This part closes the open front and the front of the top of a toy robot's plastic torso, 200,000 times a year, and must show sparks that start 50.6 mm above the torso's underside and 12 mm behind its front. With heights from that underside, the shell's rim leans back 10° below 10.5 mm, dips 4 mm at the side walls at 31.5 mm, and from 73.5 mm slopes back and up to 77.5 mm at 26.5 mm behind the front, between walls 70.1 mm apart in front and 69.2 mm there. Two motor tabs, 4 × 0.5 mm, come forward on the centre line at 3.25 and 40.75 mm and are bent over to carry the plate, two head straps, 1.1 × 6 mm, pass down through the top at 17 mm each side and 22.5 mm behind the front, and children's fingers reach the lower edge. The torso's floor, 1.2 mm thick, runs forward under the plate except at two leg slots, 11 to 27.8 mm each side of the middle, where the fingers get in. A clear pane, 41 × 35 × 0.4 mm, lies against the plate's back from 37.5 to 72.5 mm, with a notch 6.7 mm wide and 5 mm high in the middle of its lower edge for the upper tab.

A broad, thin cover with print and shallow relief suits a pressing: 0.2 mm tinned DC01, formed in one stroke, then trimmed and pierced. It is 69 mm wide, which clears the narrowest 69.2 mm between the walls.

The middle stays flat for 22 mm each side, and only the outer strips bend back to follow the rim's dip. The opening is 33 × 21 mm and spans 46 to 67 mm in height, so the spark point sits in its lower part and the sparks have room above. A bead 0.5 mm high stiffens the thin sheet round it.

Each tab gets a slot with 0.2 mm of play and a dimple 0.4 mm deep, which takes up most of the bent tab's 0.5 mm thickness. The strap slots have 0.2 mm all round.

The lower edge is where fingers go. After pressing it is turned in by 2 mm, so they meet a rounded bend and not a cut edge.

CAD program (FreeCAD, mm):

```python
"""Chest plate. Its lower edge, which fingers reach in front of the legs, is turned in after pressing.
The robot faces -y; the torso's underside lies at z = 57.5 and its front at y = -21.5"""

import FreeCAD as App
import Part
from FreeCAD import Vector
from math import cos, hypot, radians, sin, tan

WALL = 1.2
TORSO_W = 72.5
FRONT = -21.5
BOTTOM_Z, HEM_Z, WAIST_Z, CHEST_Z, TOP_Z = 57.5, 68, 89, 131, 135
HEM_TILT, WAIST_DENT = 10, 4
STRIP_END = 5
HEAD_WALL = 1.1
HEAD_W = 35
HEAD_TOP_Z = 168
STRAP_W = 6
TIN_T, TIN_R, TIN_W, TIN_LIP = 0.2, 0.8, 69, 2
DENT_X = 22
WINDOW_W, WINDOW_H, WINDOW_R, WINDOW_Z = 33, 21, 3, 114
BEAD_W, BEAD_H, BEAD_LIP = 2.7, 0.5, 0.4
DIMPLE_W, DIMPLE_L, LOW_DIMPLE_L, DIMPLE_H = 5.5, 6.2, 5.2, 0.4
SHOULDER = (1, 120.5)
SHEET_T = 0.5
FLOOR_Z = 60.5
SHELF_Z = 98
TAB_W = 4
SLOT_PLAY = 0.2
STRAP_X = (HEAD_W - HEAD_WALL) / 2
STRIP_SLOPE = (TOP_Z - CHEST_Z) / (STRIP_END - FRONT)
DENT_SLOPE = WAIST_DENT / (TIN_W / 2 - DENT_X)


def hem_y(z):
    """The chest plate's face where it leans back below the hem."""
    return FRONT + (HEM_Z - z) * tan(radians(HEM_TILT))


def strip_z(y):
    """The top of the chest plate's shoulder strip."""
    return CHEST_Z + (y - FRONT) * STRIP_SLOPE


def side_face(points, x):
    """A side outline (y, z) as a face at x."""
    return Part.Face(Part.makePolygon([Vector(x, y, z) for y, z in points + points[:1]]))


def across(points, half_width):
    """Extrudes a side outline (y, z) to both sides of the middle."""
    return side_face(points, -half_width).extrude(Vector(2 * half_width, 0, 0))


def facing_front(y):
    """A sketch plane at depth y with x and z as its axes; its normal points to the front."""
    return App.Placement(Vector(0, y, 0), App.Rotation(Vector(1, 0, 0), 90))


TIN_BOTTOM, TIN_END = BOTTOM_Z + WALL + 0.15, STRIP_END - 0.1
BLANK_BOTTOM = TIN_BOTTOM - TIN_LIP + TIN_R / 2


def dimple_planes():
    """The plate's face under each tab, with y running the way the tab is bent."""
    x_axis = Vector(1, 0, 0)
    upper = App.Placement(Vector(0, FRONT, SHELF_Z + SHEET_T / 2),
                          App.Rotation(x_axis, 90) * App.Rotation(Vector(0, 0, 1), 180))
    z = FLOOR_Z + SHEET_T / 2
    lower = App.Placement(Vector(0, hem_y(z), z), App.Rotation(x_axis, 90 + HEM_TILT))
    return upper, lower


def rounded_outline(half_width, low, high, low_r, high_r, height):
    """A rectangle from y = low to high with rounded corners, at z = height."""
    corners = []
    for x, y, r, start in (
        (half_width - high_r, high - high_r, high_r, 0),
        (high_r - half_width, high - high_r, high_r, 90),
        (low_r - half_width, low + low_r, low_r, 180),
        (half_width - low_r, low + low_r, low_r, 270),
    ):
        corners.append([Vector(x + r * cos(radians(a)), y + r * sin(radians(a)), height)
                        for a in (start, start + 45, start + 90)])
    edges = []
    for i, corner in enumerate(corners):
        edges.append(Part.Arc(*corner).toShape())
        edges.append(Part.LineSegment(corner[2], corners(i + 1)[0] if callable(corners) else corners[(i + 1) % 4][0]).toShape())
    return Part.Wire(edges)


def window_outline(margin, height=0):
    return rounded_outline(WINDOW_W / 2 + margin, WINDOW_Z - WINDOW_H / 2 - margin, WINDOW_Z + WINDOW_H / 2 + margin,
                           WINDOW_R + margin, WINDOW_R + margin, height)


def dimple_outline(length, behind, margin, height):
    return rounded_outline(DIMPLE_W / 2 + margin, -behind - margin, length + margin,
                           0.4 + margin, DIMPLE_W / 2 - 0.2 + margin, height)


def tapered(bottom, top, plane):
    """A solid with straight flanks between two outlines, placed on a plane."""
    return Part.makeLoft([bottom, top], True, True).transformed(plane.toMatrix())


def chest_form(depth, turned_in):
    """All that lies behind the chest plate's face (depth 0) or behind its back (depth TIN_T)."""
    low, far = TIN_BOTTOM + depth if turned_in else BLANK_BOTTOM - 1, STRIP_END + 5
    form = across([(hem_y(low) + depth, low), (far, low), (far, strip_z(far) - depth),
                   (FRONT + depth, strip_z(FRONT + depth) - depth), (FRONT + depth, HEM_Z)], TORSO_W / 2)
    form = form.makeFillet(TIN_R - depth, [
        e for e in form.Edges
        if e.BoundBox.XLength > TORSO_W - 0.01 and e.CenterOfMass.y < 0 and abs(e.CenterOfMass.z - HEM_Z) > 1
    ])
    # The edges follow the shell's waist, while the middle stays flat
    for side in (-1, 1):
        y = FRONT + depth * hypot(1, DENT_SLOPE)
        dent = side_face([(y - 0.1, HEM_Z + 0.5), (y + DENT_SLOPE * (TORSO_W / 2 - DENT_X), WAIST_Z),
                          (y - 0.1, CHEST_Z - 1)], side * TORSO_W / 2)
        form = form.cut(dent.extrude(Vector(-side, -DENT_SLOPE, 0) * (TORSO_W / 2)))
    # A bead round the window, and a dimple under each tab
    shrink = depth * tan(radians(22.5))
    face = facing_front(FRONT + depth)
    margin = BEAD_W - shrink
    form = form.fuse(tapered(window_outline(margin), window_outline(margin - BEAD_H, BEAD_H), face)).removeSplitter()
    margin, height = BEAD_LIP + shrink, BEAD_H + 0.1
    form = form.cut(tapered(window_outline(margin), window_outline(margin + height, height), face))
    height = DIMPLE_H + 0.1
    for plane, length, behind in zip(dimple_planes(), (DIMPLE_L, LOW_DIMPLE_L), (1, 5)):
        floor = -depth - DIMPLE_H
        form = form.cut(tapered(dimple_outline(length, behind, shrink, floor),
                                dimple_outline(length, behind, shrink + height, floor + height), plane))
    return form.removeSplitter()


formed = True

plate = chest_form(0, formed).cut(chest_form(TIN_T, formed))
lip_end = hem_y(TIN_BOTTOM) + TIN_LIP
plate = plate.common(across([(2 * FRONT, BLANK_BOTTOM), (lip_end, BLANK_BOTTOM), (lip_end, HEM_Z), (TIN_END, WAIST_Z),
                             (TIN_END, HEAD_TOP_Z), (2 * FRONT, HEAD_TOP_Z)], TIN_W / 2))

window = Part.Face(window_outline(0)).transformed(facing_front(FRONT + 3).toMatrix())
plate = plate.cut(window.extrude(Vector(0, -6, 0)))
slot_w, slot_h = TAB_W + SLOT_PLAY, SHEET_T + SLOT_PLAY
for z in (SHELF_Z + SHEET_T / 2, FLOOR_Z + SHEET_T / 2):
    plate = plate.cut(Part.makeBox(slot_w, 6, slot_h, Vector(-slot_w / 2, FRONT - 3, z - slot_h / 2)))

slot_w, slot_l = HEAD_WALL + 2 * SLOT_PLAY, STRAP_W + 2 * SLOT_PLAY
for x in (-STRAP_X, STRAP_X):
    plate = plate.cut(Part.makeBox(slot_w, slot_l, TOP_Z - CHEST_Z,
                                   Vector(x - slot_w / 2, SHOULDER[0] - slot_l / 2, CHEST_Z)))

result = plate.removeSplitter()
Part.show(result)
```
